- Closes the opening in the underside of a robot arm's base, against dust and fingers.
- Datum: the floor of the recess that it sits in, on the base's axis.
- Base plate: a round recess, 124 mm across and 6 mm deep, with a 108 mm bore beyond it. Four M3 threads lie on a 115 mm circle.
- The base stands flat on a bench, so cover and screw heads must stay inside the 6 mm.
- Load: its own weight, and a hand's push during assembly.
- Dry workshop air. It comes off for service with a hex key.
- Volume: 300 a year.

Depth is the only difficulty. An M3 cap screw's head is 3 mm high, so in a 6 mm recess the cover can be less than 3 mm thick where the heads sit. I make the rim 2 mm, which leaves the heads 1 mm clear of the bench.

The middle has no screws and can be thicker, which stiffens it against a hand's push. So I laser a 123 mm disc from 4 mm 5052 sheet and mill only its rim down. The raised middle is 109 mm across, which just clears the heads, and its edge is chamfered by 1.2 mm.

The disc is 1 mm smaller than the recess and drops in without fitting. The four 3.4 mm holes are drilled in a jig, and the piece is powder-coated.

The part in build123d (millimetres):

```python
"""Bottom cover, drawn upside down. z = 0 is its seat on the recess's floor; +z points down, and its raised middle faces the bench."""

import math
from collections import namedtuple
from build123d import *

PX, NX, PY, NY, PZ, NZ = (1, 0, 0), (-1, 0, 0), (0, 1, 0), (0, -1, 0), (0, 0, 1), (0, 0, -1)
ORIGIN = (0, 0, 0)
LEAD_IN = 0.5  # chamfer on bores, spigots and shaft ends
PITCH = {3: 0.5, 4: 0.7, 5: 0.8, 6: 1, 8: 1, 19: 1}
CLEAR = {3: 3.4, 4: 4.5, 5: 5.5, 6: 6.6}
HEAD = {3: 5.5, 4: 7, 5: 8.5, 6: 10}
DRILL_POINT = 140
HATCH_D = 124
HATCH_CIRCLE = 115
HATCH_T = 2
HATCH_BOSS_D, HATCH_BOSS_H, HATCH_BOSS_EDGE = 109, 2, 1.2


def plane(at, way):
    """The plane through a point that faces one of the six ways; on upright planes its y is up."""
    return Plane(at, x_dir={PX: PY, NX: NY, PY: NX}.get(tuple(way), PX), z_dir=way)


def polar(r, angle):
    return r * math.cos(math.radians(angle)), r * math.sin(math.radians(angle))


def spots(at, way, points):
    return [plane(at, way).from_local_coords(p) for p in points]


def ring(at, way, circle, count, half_step=False):
    """The points of a bolt circle."""
    return spots(at, way, [polar(circle / 2, 360 / count * (k + half_step / 2)) for k in range(count)])


def rounded(w, h, r=0, centre=(0, 0)):
    with BuildSketch() as sketch, Locations(centre):
        if 2 * r >= min(w, h):
            Circle(w / 2) if w == h else SlotOverall(max(w, h), min(w, h), rotation=90 * (h > w))
        else:
            RectangleRounded(w, h, r) if r else Rectangle(w, h)
    return sketch.sketch


def disc(d, centre=(0, 0)):
    return rounded(d, d, d / 2, centre)


def polygon(points):
    """A face through (x, y) or (x, y, corner radius) points."""
    turning = sum(a[0] * b[1] - b[0] * a[1] for a, b in zip(points, [*points[1:], points[0]]))
    with BuildSketch() as sketch:
        Polygon(*[p[:2] for p in (points if turning > 0 else points[::-1])], align=None)
        for x, y, r in (p for p in points if len(p) > 2):
            fillet(sketch.vertices().sort_by_distance((x, y, 0))[0], r)
    return sketch.sketch


def pull(sketch, on, length, taper=0, both=False, mode=Mode.ADD):
    """Extrudes a sketch from a plane into the part that is being built; a taper narrows it away from the plane."""
    with BuildPart() as body:
        extrude(sketch, amount=abs(length), taper=taper)
        if both or length < 0:
            mirror(about=Plane.XY, mode=Mode.ADD if both else Mode.REPLACE)
    add(on.location * body.part, mode=mode)


def turn(section, at=ORIGIN, way=PZ, mode=Mode.ADD):
    """Revolves a section (r, z) about the axis through a point."""
    with BuildPart() as body:
        revolve(Plane.XZ * polygon(section), Axis.Z)
    add(plane(at, way).location * body.part, mode=mode)


Holes = namedtuple("Holes", "note points way d depth kind through seat over", defaults=("drill", True, None, 0))
Bore = namedtuple("Bore", "note at way d depth fit lead over", defaults=(False, LEAD_IN, 0))
Pocket = namedtuple("Pocket", "note at way outline depth over", defaults=(0,))


def clearance(note, points, way, screw, depth, sunk=0, over=0):
    return Holes(note, points, way, CLEAR[screw], depth, seat=(HEAD[screw] + 1, sunk) if sunk or over else None, over=over)


def pilot_hole(holes):
    """Diameter and full depth of the drilled hole."""
    if holes.kind == "tap":
        return holes.d - PITCH[holes.d], holes.depth + 2.5 * PITCH[holes.d] * (not holes.through)
    if holes.kind == "ream":
        return round(holes.d - 0.2, 1), holes.depth + (not holes.through)
    return holes.d, holes.depth


def machine(features):
    """Cuts holes, bores and pockets into the part that is being built."""
    for f in features:
        if isinstance(f, Pocket):
            pull(f.outline, plane(f.at, f.way).offset(f.over), -f.depth - f.over, mode=Mode.SUBTRACT)
        elif isinstance(f, Bore):
            r = f.d / 2
            mouth = [(r, -f.lead), (r + f.lead, 0), (r + f.lead, 0.01)] if f.lead else [(r, f.over)]
            turn([(0, -f.depth), (r, -f.depth), *mouth, (0, mouth[-1][1])], f.at, f.way, Mode.SUBTRACT)
        else:
            drill, deep = pilot_hole(f)
            r, top = f.d / 2, f.over + 0.01
            tip = [(0, -deep - 1), (r, -deep - 1)] if f.through else [(0, -deep - drill / 2 / math.tan(math.radians(DRILL_POINT / 2))), (drill / 2, -deep)]
            step = [(drill / 2, -f.depth), (r, -f.depth)] if drill < f.d and not f.through else []
            mouth = [(r, -f.seat[1]), (f.seat[0] / 2, -f.seat[1]), (f.seat[0] / 2, top)] if f.seat else [(r, top)]
            with BuildPart(mode=Mode.PRIVATE) as tool:
                turn([*tip, *step, *mouth, (0, top)])
            add([plane(p, f.way).location * tool.part for p in f.points], mode=Mode.SUBTRACT)


HATCH_WORK = [clearance("cover screws", ring(ORIGIN, NZ, HATCH_CIRCLE, 4), NZ, 3, HATCH_T + HATCH_BOSS_H)]

with BuildPart() as cover:
    extrude(disc(HATCH_D - 1), amount=HATCH_T)
    pull(disc(HATCH_BOSS_D), Plane.XY.offset(HATCH_T), HATCH_BOSS_H)
    chamfer(cover.edges().group_by(Axis.Z)[-1], HATCH_BOSS_EDGE)
    machine(HATCH_WORK)

result = cover.part
```
